- One tile of a wood pattern on a sideboard door, at the corner where the handle passes through.
- Datum: the door's top right corner, seen from the front.
- It covers 102 across and 408 down. Other tiles butt against its left side and lower end.
- Behind it: a flat, lipped plywood core, 15 thick, to which it is glued all over.
- Handle: a tongue 62 wide enters from the top edge, 12 deep, centred 49 from the right edge. It carries 150 N into the core; the tile must take none of it.
- Room in front: 13.5 mm from the core's face, to stay behind the frame.
- Indoor air, 35 to 65% humidity.
- 800 a year.

Left free, oak 102 mm wide would move about 1 mm between dry and damp air and open the joints. As a leaf only 2 mm thick, glued all over, it is held by the much thicker core. So the tile is a thin oak strip with its grain along the 408 mm.

Leaves are moulded to width with a 0.8 mm bevel along both front edges, then sawn to length with the ends 20° off square. Each joint then shows as a fine V, which hides small differences in height.

Only the notch needs the router. It is 63.6 wide and 12.8 deep, with 1.5 mm corners, and so leaves 0.8 mm round the tongue: the handle can flex without prising the leaf off. It sits 2 mm off the strip's centreline, which leaves 17.2 and 21.2 mm of oak beside it.

CAD program (OpenSCAD, mm):

```openscad
// End-notched strip. The origin is in the middle of its back; X runs down the door, Y towards the door's right edge, Z out of its front.

$fn = 96;
eps = 0.01;

LEFT = -1;
RIGHT = 1;
UNIT = 102;
TILE_BEVEL = 0.8;  // a leaf's sides are bevelled,
TILE_END = 20;     // and its ends are sawn so many degrees off square
LEAF_T = 2;
DOOR = 5 * UNIT;
PULL_W = 62;
PULL_ROOT = 12;
PULL_INSET = 18;
PULL_X = DOOR / 2 - PULL_INSET - PULL_W / 2;
PULL_PLAY = 0.8;
PULL_NOTCH_R = 1.5;
OUTER_RING = [for (i = [0:3]) -90 * i];  // the strips' turns, clockwise from the top
function notched(hand) = hand == LEFT ? 0 : 1;  // the strip of the outer ring that the pull passes through

units = 4;
hand = RIGHT;

length = units * UNIT;
end_run = LEAF_T * tan(TILE_END);

// Puts what is drawn in the door's frame into the frame of a strip of the outer ring.
module door_to_strip(i) {
    translate([UNIT / 2, -2 * UNIT, 0])
        rotate(-OUTER_RING[i])
            children();
}

// The room for the pull's tongue, in the strip that it passes through.
module pull_notch(hand) {
    door_to_strip(notched(hand))
        translate([hand * PULL_X, DOOR / 2, -eps])
            linear_extrude(LEAF_T + 2 * eps)
                offset(r = PULL_NOTCH_R)
                    offset(delta = -PULL_NOTCH_R)
                        square([PULL_W + 2 * PULL_PLAY, 2 * (PULL_ROOT + PULL_PLAY)], center = true);
}

module sawn_ends() {
    rotate([90, 0, 0])
        linear_extrude(2 * UNIT, center = true)
            polygon([
                [-length / 2, 0],
                [length / 2, 0],
                [length / 2 - end_run, LEAF_T],
                [-length / 2 + end_run, LEAF_T],
            ]);
}

module bevelled_sides() {
    rotate([90, 0, 90])
        linear_extrude(length + 2 * eps, center = true)
            polygon([
                [-UNIT / 2, 0],
                [UNIT / 2, 0],
                [UNIT / 2, LEAF_T - TILE_BEVEL],
                [UNIT / 2 - TILE_BEVEL, LEAF_T],
                [-UNIT / 2 + TILE_BEVEL, LEAF_T],
                [-UNIT / 2, LEAF_T - TILE_BEVEL],
            ]);
}

difference() {
    intersection() {
        bevelled_sides();
        sawn_ends();
    }
    if (hand != 0)
        pull_notch(hand);
}
```
